The upper part of a surveying instrument turns endlessly on a fixed spindle. Design the part between its two bearings and the frame above. Heights are from the base's underside, radii from the spindle.

- Bearings: 6005 (47 × 12) at 13–25 mm; 6804 (32 × 7) at 43.5–50.5 mm, with a 1.5 mm wave spring under its outer ring. No play allowed.
- Frame: 118 mm bore, seat at 33.5 mm, six M4 on radius 53.5, sealed by a 1.5 mm O-ring.
- On the 33.5 mm face: a 1 mm insulating film, and on it a sensor board with a 38.8 mm hole, four M2.5 on radius 23, four M2 on radius 32.
- Below: a brush ring, 55 mm bore, top at 27.5 mm, two M2.5 on radius 31.5; its 3 mm lead passes upward.
- The fixed cup's rim, radii 38–40, ends at 29.5 mm; an 80 × 86 × 3 seal runs on it.
- A fixed socket block stands beside the cup: up to 20.4 mm high inside radius 46, and up to 26.5 mm outside it.
- Load: 170 N down. IP65.

Nearly every interface is round and on one axis, so this is a turned part in 6061-T6, with the chamber and holes cut afterwards.

A 6 mm flange, from 27.5 to 33.5 mm, fits the frame's bore with 0.03 mm on the radius. A rebate at its upper edge holds the O-ring. The neck passes through the sensor board at 38 mm across and leaves a 3 mm wall round the upper bearing. Both bearing seats have 0.01 mm on the radius: the rings slide in and are bonded while the spring loads them, which removes the play. The lower ring meets a shoulder at 25 mm, which carries the 170 N.

A skirt, 90 mm across, hangs down to 21 mm. It holds the seal and overlaps the fixed cup as a labyrinth. A groove up to 30 mm clears the cup's rim by 0.5 mm and leaves 3.5 mm of flange above it. The M4 screws are countersunk from below, as the socket block passes 1 mm under them. They stand inside the O-ring with their heads in the wet, so they go in with sealant.

CAD program (CadQuery, mm):

```python
"""Hub flange."""

import math
import cadquery as cq

PITCH = {2.5: 0.45}


def polar(r, angle):
    return r * math.cos(math.radians(angle)), r * math.sin(math.radians(angle))


def handed(points, hand):
    return [(hand * p[0], *p[1:]) for p in points]


LEAD_IN, LEAD_IN_ANGLE = 1.2, 30  # at the mouth of a seal's bore: usual depth, and angle; the lip seal's bore has half the depth
FILM_T = 1
NECK_R, BEARING_Z, NECK_TOP, SPRING_H = 19, 9, 16, 1.5
BRIDGE_FEET = [polar(32, -11), polar(32, 11)]
LEAD_AT = (0, 31.5)  # where the brush ring's lead meets the sensor board
SLIP_FIT = 0.01  # on the radius of a seat that a bearing's outer ring slides into
AZ_DRIVE = 34.5
BASE_TOP = 29.5
PANCAKE = (27.5, 35.5, 20)
PANCAKE_FIT = 0.05
BRUSH_PILOT = PANCAKE[0] - PANCAKE_FIT
BASE_SEAL = (40, 43, 3)  # the lip seal between base and hub: inner and outer radius, width
HUB_R, HUB_Z0, HUB_Z1, SKIRT_Z = 59, 27.5, AZ_DRIVE - FILM_T, 21
HUB_SEAL = (57, HUB_Z1 - 1.15)  # rebate of the O-ring that the frame presses
HUB_RIM = [(HUB_R - 0.03, HUB_Z0, 0.4), (HUB_R - 0.03, HUB_SEAL[1], 0.4), HUB_SEAL, (HUB_SEAL[0], HUB_Z1)]
HUB = [(23.5 + SLIP_FIT, 13.5, 0.4), (26.5, 13.5, 0.3), (26.5, SKIRT_Z - 1), (BRUSH_PILOT, SKIRT_Z), (45, SKIRT_Z, 1), (45, HUB_Z0), *HUB_RIM, (NECK_R, HUB_Z1),
       (NECK_R, AZ_DRIVE + NECK_TOP, 0.5), (16 + SLIP_FIT, AZ_DRIVE + NECK_TOP, 0.4), (16 + SLIP_FIT, AZ_DRIVE + BEARING_Z - SPRING_H), (13.5, AZ_DRIVE + BEARING_Z - SPRING_H),
       (13.5, 26), (20.5, 26), (20.5, 25), (23.5 + SLIP_FIT, 25)]
HUB_CHAMBER, HUB_GROOVE = (BRUSH_PILOT, BASE_SEAL[1], HUB_Z0), (36.4, 41.5, BASE_TOP + 0.5)
HUB_PCR = 53.5


def half_section(profile):
    """The corners of a turned piece's section through (r, z); a third number chamfers the corner."""
    points = []
    for i, (r, z, *size) in enumerate(profile):
        if not size:
            points.append((r, z))
            continue
        for end in (profile[i - 1], profile[(i + 1) % len(profile)]):
            t = size[0] / math.dist((r, z), end[:2])
            points.append((r + t * (end[0] - r), z + t * (end[1] - z)))
    return points


def turn(profile):
    return cq.Workplane("XZ").polyline(half_section(profile)).close().revolve(360, (0, 0), (0, 1))


def band(r0, r1, z0, z1):
    return cq.Workplane("XY", origin=(0, 0, z0)).circle(r1).circle(r0).extrude(z1 - z0)


def make_hub():
    top = cq.Workplane("XY", origin=(0, 0, HUB_Z1))
    underside = cq.Workplane(cq.Plane((0, 0, HUB_Z0), (1, 0, 0), (0, 0, -1)))

    hub = turn(HUB)
    for r0, r1, z1 in (HUB_CHAMBER, HUB_GROOVE):
        hub = hub.cut(band(r0, r1, SKIRT_Z, z1))
    seal_r, depth = BASE_SEAL[1], LEAD_IN / 2
    hub = hub.cut(turn([(seal_r, SKIRT_Z), (seal_r + depth * math.tan(math.radians(LEAD_IN_ANGLE)), SKIRT_Z), (seal_r, SKIRT_Z + depth)]))

    # bolts and brush taps, from below
    hub = hub.copyWorkplane(underside).polarArray(HUB_PCR, 0, 360, 6).cskHole(4.5, 9, 90)
    hub = hub.copyWorkplane(underside).polarArray(sum(PANCAKE[:2]) / 2, 60, 360, 2).hole(2.5)

    # way for the lead, bridge taps and sensor taps, from above
    hub = hub.copyWorkplane(top).pushPoints([LEAD_AT]).hole(6)
    hub = hub.copyWorkplane(top).pushPoints(BRIDGE_FEET + handed(BRIDGE_FEET, -1)).hole(2)
    hub = hub.copyWorkplane(top).polarArray(23, 45, 360, 4).hole(2.5, 4.1)
    hub = hub.copyWorkplane(top).polarArray(23, 45, 360, 4).hole(2.5 - PITCH[2.5], 4.1 + 2 * PITCH[2.5])
    return hub


result = make_hub()
```
